A row of three gears runs in oil in a shallow room on the side of a robot's wrist. This part closes the room.

- Datum: the first gear's axis, on the joint face; x runs along the row.
- The housing's joint face is an oval from x = -93 to 161, 154 mm wide. The gear rooms open into it as circles of 106 mm at x = 0, 74 at x = 56 and 72 at x = 112.
- Eight M6 threads, 14 deep, at (-66, ±36), (0, ±63), (72, ±52) and (138, ±33).
- Shaft ends of 15 mm stand 2 mm proud of the joint face at x = 0, 56 and 112. They must run free.
- Oil-tight with liquid sealant; no pressure.
- It swings among tools and cables, so nothing may catch, and it should be light.
- 2,000 a year.

The weight rides at the end of the arm, so I take aluminium. At 2,000 a year a metal mould pays, and gravity die casting leaves only the screw seats to machine on the domed outside.

The outline is an oval of about 248 x 148, some 3 mm inside the housing's edge all round, so a small casting error never overhangs. The hollow starts about 22 mm in from the edge. That leaves a broad land for the sealant along most of the edge, and this joint face is milled flat. Beside two of the screws the land is narrow. At (138, ±33) the housing's gear room comes within 2.7 mm of the screw holes, so sealant goes under those two heads as well.

Inside, the hollow is up to 15 mm deep, and the shaft ends need 2. The crown's flat middle stands 23 mm high, which leaves 8 mm of metal there; round it the dome swells to 24.4 mm. The sides fall away in a curve, so the casting leaves the mould freely and no edge catches a cable.

The screw seats are milled 12 mm wide, down to 8 mm above the joint. An M6 x 20 then has 12 mm in the housing and its head lies mostly sunk.

The seats at (72, ±52) set how far in the hollow starts. A hollow 3 mm wider all round would leave them only 1.7 mm of wall, too thin for a casting that must hold oil, and only about 2 mm of land beside their holes. This one leaves about 4 mm of wall at these seats and more than 4 mm of land beside their holes, and the shaft ends run free.

CAD program (CadQuery, mm):

```python
"""Oval cover."""

import cadquery as cq

CLEAR = {3: 3.4, 4: 4.5, 5: 5.5, 6: 6.6, 8: 9, 10: 11, 12: 13.5, 16: 17.5, 24: 26}
OVAL = [(-90, 0), (-75, 44), (-40, 68), (0, 74), (70, 64), (125, 55), (151, 35), (158, 0)]
COVER_SCREWS = [(-66, 36), (0, 63), (72, 52), (138, 33)]

OVAL_SCREWS = [(x, way * z) for x, z in COVER_SCREWS for way in (1, -1)]


def oval(height, grow=0):
    points = OVAL + [(x, -z) for x, z in OVAL[-2:0:-1]]
    spline = cq.Edge.makeSpline(
        [cq.Vector(34 + (x - 34) * (1 + grow / 124), z * (1 + grow / 74), height) for x, z in points[::-1]],
        periodic=True,
    )
    return cq.Wire.assembleEdges([spline])


def cover_skin():
    outside = cq.Solid.makeLoft(
        [oval(z, grow) for z, grow in ((-2, 0.2), (5, -0.5), (11, -3), (17, -11), (21, -24), (23, -42))]
    )
    inside = cq.Solid.makeLoft([oval(z, grow) for z, grow in ((-3, -22), (8, -25), (15, -41))])  # clear of the screw seats
    return cq.Workplane(obj=outside).cut(cq.Workplane(obj=inside))


# joint face
cover = cover_skin().cut(cq.Workplane("XY", origin=(34, 0, 0)).circle(262 / 2).extrude(-3))

# screws and screw heads
cover = (
    cover.copyWorkplane(cq.Workplane("XY", origin=(0, 0, 22)))
    .pushPoints(OVAL_SCREWS)
    .cboreHole(CLEAR[6], 12, 14)
)

result = cover
```
